The rod of a platform leg must let the joint above it twist freely. This sleeve joins the rod to two tapered roller bearings that carry the joint's spindle.

Datum: the rod's end face, z outward.
- Rod: 55 mm across, internal thread M48 x 1.5, 32 long in a socket 35 deep. Its end face is flat from 48.6 to 53 mm.
- Upper bearing 20 x 42 x 15, back of its outer ring at z = 4; lower bearing 17 x 40 x 13.25, back at z = -13. The backs face each other; both outer rings are a press fit.
- Spindle: 17 mm across between the bearings, with a 90 mm flange at z = 20.
- The lower bearing is fitted and set from below, before this part goes into the rod.
- Load: 9.7 kN push, preload 1.5 kN.
- The rod's threads are tightened through this part, with the spindle in place.
- Make 72 a year.

Everything here is round and on one axis, so the sleeve is turned from C45 bar, with a bearing seat bored from each end, and blackened.

The seats are 41.96 and 39.96 mm, 0.04 mm under the bearings' size for the press fit. A 36 mm bore between them leaves shoulders 3 and 2 mm high at z = 4 and -13, and clears the spindle.

Outside, an M48 x 1.5 thread 27 mm long screws into the rod, with a relief groove so that the shoulder seats. The leg's push then goes from shoulder to rod face and spares the thread: 9,700 N / 347 mm² = 28 MPa.

Above a short neck the collar grows to 60 mm, which gives the upper seat a 9 mm wall. It ends at z = 19.5, half a millimetre below the flange. With the spindle fitted only the collar's side can be reached, so two 6 mm holes, 5 mm deep, take a pin spanner there. Behind the drill's point 2.2 mm of wall remains.

CAD program (CadQuery, mm):

```python
"""Swivel sleeve."""

import cadquery as cq

RELIEF_W = 3
THREAD_RELIEF = 2.3
LEAD_IN = 0.5
PIVOT_BEARING, SWIVEL_BEARING = (20, 42, 15, 15, 12), (17, 40, 13.25, 12, 11)  # ISO 355 tapered rollers 32004 X and 30203: bore, outside, and width of whole, cone and cup
CUP_TIGHT = 0.04  # the cups' seats are R7
EYE_D = PIVOT_BEARING[1] - CUP_TIGHT
EYE_WAY = 36
ROD_D = 55
SLEEVE_THREAD, SLEEVE_L, SLEEVE_D, SLEEVE_COLLAR, SLEEVE_PINS = 48, 30, 60, 19.5, (6, 5)  # the swivel screws into the rod, M48 x 1.5; its pin holes tighten both of the rod's threads
SLEEVE_NECK_D = ROD_D - 0.2
SLEEVE_NECK = 6
SWIVEL_SEATS = (4, -13)
SLEEVE_PIN_Z = (SLEEVE_NECK + SLEEVE_COLLAR) / 2


def half_section(*corners):
    """The section of a round piece from corners (diameter, z), or (diameter, z, chamfer)."""
    spots, points = [cq.Vector(c[0] / 2, c[1]) for c in corners], []
    for k, (corner, spot) in enumerate(zip(corners, spots)):
        sides = (spots[k - 1], spots[(k + 1) % len(spots)])
        points += [spot + (side - spot).normalized() * corner[2] for side in sides] if len(corner) > 2 else [spot]
    return cq.Workplane("XZ").polyline(points).close()


def drilled(d, depth):
    """A blind hole, down from z = 0, with the drill's point."""
    return half_section((0, 0), (d, 0), (d, -depth), (0, -depth - 0.3 * d)).revolve(360, (0, 0, 0), (0, 1, 0))


root, low_d, (high, low) = SLEEVE_THREAD - THREAD_RELIEF, SWIVEL_BEARING[1] - CUP_TIGHT, SWIVEL_SEATS
sleeve = half_section(
    (low_d, -SLEEVE_L, LEAD_IN), (SLEEVE_THREAD, -SLEEVE_L, 1), (SLEEVE_THREAD, -RELIEF_W), (root, -RELIEF_W), (root, 0), (SLEEVE_NECK_D, 0), (SLEEVE_NECK_D, SLEEVE_NECK),
    (SLEEVE_D, SLEEVE_NECK, LEAD_IN), (SLEEVE_D, SLEEVE_COLLAR, LEAD_IN), (EYE_D, SLEEVE_COLLAR, LEAD_IN), (EYE_D, high), (EYE_WAY, high), (EYE_WAY, low), (low_d, low),
).revolve(360, (0, 0, 0), (0, 1, 0))
pin_hole = drilled(*SLEEVE_PINS).rotate((0, 0, 0), (0, 1, 0), 90).translate((SLEEVE_D / 2, 0, SLEEVE_PIN_Z))
sleeve = sleeve.cut(pin_hole).cut(pin_hole.rotate((0, 0, 0), (0, 0, 1), 180))  # for a pin spanner

result = sleeve
```
